A pipe threading machine has a service window in the floor of its gear bay, 146 mm long and 248 mm wide, and this part closes it from below. Cooling air for the drive also enters here: at least 40 cm² of opening, with no gap that lets a 12.5 mm ball through. Measured from the window's centre, the flat floor runs 89 mm forward and 87 mm back. Two feet near the rear have their inner faces 128 mm to each side. The floor has four 3.4 mm pilot holes, 80 mm to each side, 81 mm forward and 80 mm back. The bench is 21 mm below the floor. Service staff take the cover off now and then; it carries only its own weight. Yearly need: 1,500.

With no load but its own weight, a flat plate will do. It is 1.5 mm S235, laser cut with all its holes in one go, and painted.

It measures 173 by 255 mm. The width is set by the feet: 127.5 mm to each side leaves 0.5 mm to each of them and still laps the window by 3.5 mm. Front and back it laps by 14 and 13 mm, which is where the screws go. Four 4.5 mm holes take 4.2 mm self-tapping screws into the floor's pilot holes, so no nuts are needed inside.

Twelve slots, 70 by 6 mm, give about 49 cm² for the air. Their 6 mm width stops the 12.5 mm ball. They all lie inside the window, so the floor covers none of them.

CAD program (FreeCAD, mm):

```python
"""Hatch. The window's centre is at x = 413, y = 0; x runs back and z up, and the top face lies against the floor."""

import FreeCAD as App
import Part
from FreeCAD import Vector

BAY_X = 324
END_X = 500
DECK_SHEET = 1.5
HATCH_HALF, HATCH_SCREWS = 127.5, [(x, y) for x in (BAY_X + 8, END_X - 7) for y in (-80, 80)]

x0, x1 = BAY_X + 2, END_X - 1


def slot(x, y, length, width):
    r = width / 2
    h = length / 2 - r
    outline = [
        Part.LineSegment(Vector(x + r, y - h, 0), Vector(x + r, y + h, 0)),
        Part.Arc(Vector(x + r, y + h, 0), Vector(x, y + h + r, 0), Vector(x - r, y + h, 0)),
        Part.LineSegment(Vector(x - r, y + h, 0), Vector(x - r, y - h, 0)),
        Part.Arc(Vector(x - r, y - h, 0), Vector(x, y - h - r, 0), Vector(x + r, y - h, 0)),
    ]
    wire = Part.Wire([g.toShape() for g in outline])
    return Part.Face(wire).extrude(Vector(0, 0, DECK_SHEET))


hatch = Part.makeBox(x1 - x0, 2 * HATCH_HALF, DECK_SHEET, Vector(x0, -HATCH_HALF, 0))
corners = [e for e in hatch.Edges if abs(e.Vertexes[0].Z - e.Vertexes[-1].Z) > 1e-6]
hatch = hatch.makeFillet(6, corners)

cuts = [Part.makeCylinder(2.25, DECK_SHEET, Vector(x, y, 0)) for x, y in HATCH_SCREWS]
for i in range(6):
    for y in (-45, 45):
        cuts.append(slot((BAY_X + END_X) / 2 + 20 * (i - 2.5), y, 70, 6))
hatch = hatch.cut(Part.makeCompound(cuts))

result = hatch
Part.show(result)
```
